On a small vibrating feeder, an electromagnet of 0.17 kg must be held above a fixed block, from both sides. The same piece serves each side; 40 a year.

Datum: x along the feed from the feeder's middle, z up from the table.
- Block: 36 mm wide, top at z 29, M4 threads in its sides at (−4,21) and (10,21).
- Magnet: 36 mm wide, z 31 to 56, M4 threads at (−16,37) and (−16,50). It pulls 25 N along x.
- Its pole face, at x 8, must be set 0.8 mm from the armature. Allow ±3 mm of travel, and let the fitter see the gap.
- A carrier 33 mm wide moves ±0.2 mm above z 58.
- Leaf springs stand at both ends, at x = ±34 − (z − 40) tan 13°. Keep clear of them.

Two flat plates, one on each flank, bridge the block and the magnet without taking any length. Each carries half of the 25 N in its own plane, so 2 mm mild steel is ample and a laser-cut blank needs no bending.

The magnet's screws pass through slots that give ±4 mm, and the block's through plain 4.5 mm holes, so only the magnet shifts when the gap is set. A 10 mm round window at x 8, z 45.5 shows the gap.

The plate's ends slope at 13° like the leaf springs and stay 1.5 mm inside them. It runs from z 14 to 64; where it passes the carrier, the carrier's narrower body leaves 1.5 mm. Corners are rounded to 3 mm, and the plate is tumbled and zinc-plated.

The model, in build123d:

```python
"""Pad linear side, drawn lying flat: x is the brief's x, y is the brief's height z, and the thickness rises from z = 0."""

import math
from functools import cache
from build123d import *

def tan(degrees):
    return math.tan(math.radians(degrees))


def grid(us, vs):
    return [(u, v) for u in us for v in vs]


CLEARANCE = {3: 3.4, 4: 4.5, 5: 5.5, 6: 6.6, 8: 9, 10: 11, 12: 13.5}
LINEAR_LEAN = 13
SIDE_PLATE_T = 2
PAD_LINEAR_SIZES = dict(m=4, span=34, width=36, foot=(-46, 54), foot_w=46, foot_t=10, mass_top=29, carrier=(58, 70), leaf_w=24, leaf_t=0.8, clamp_h=10, pole=8, magnet_l=34,
                        side_z=(14, 64), slots=grid([-16], (37, 50)), window=10, side_screws=grid((-4, 10), [21]), throw=0.2)


def outline(points, plane=Plane.XY):
    """A closed sketch through points; a third number rounds that corner."""
    with BuildSketch(plane) as sketch:
        with BuildLine():
            Polyline(*[p[:2] for p in points], close=True)
        make_face()
        for p in points:
            if len(p) == 3:
                fillet(sketch.vertices().sort_by_distance((p[0], p[1], 0))[0], p[2])
    return sketch.sketch


def leaning(size, side, z):
    """Where a leaf's inner face lies at height z; side is 1 at the front of the feed."""
    return side * size["span"] - (z - (size["foot_t"] + size["carrier"][1]) / 2) * tan(LINEAR_LEAN)


def linear_side_plate(size):
    low, top = size["side_z"]
    shape = outline([(leaning(size, side, z) - side * 1.5, z, 3) for side, z in ((-1, low), (1, low), (1, top), (-1, top))])
    with BuildPart() as plate:
        with BuildSketch():
            add(shape)
            with Locations(*size["slots"]):
                SlotCenterToCenter(size["window"] * 0.8, CLEARANCE[size["m"]], mode=Mode.SUBTRACT)
            with Locations(*size["side_screws"]):
                Circle(CLEARANCE[size["m"]] / 2, mode=Mode.SUBTRACT)
            with Locations((size["pole"], (size["mass_top"] + size["carrier"][0]) / 2 + 2)):
                Circle(size["window"] / 2, mode=Mode.SUBTRACT)
        extrude(amount=SIDE_PLATE_T)
    return plate.part


@cache
def make_pad_linear_side():
    return linear_side_plate(PAD_LINEAR_SIZES)


result = make_pad_linear_side()
```
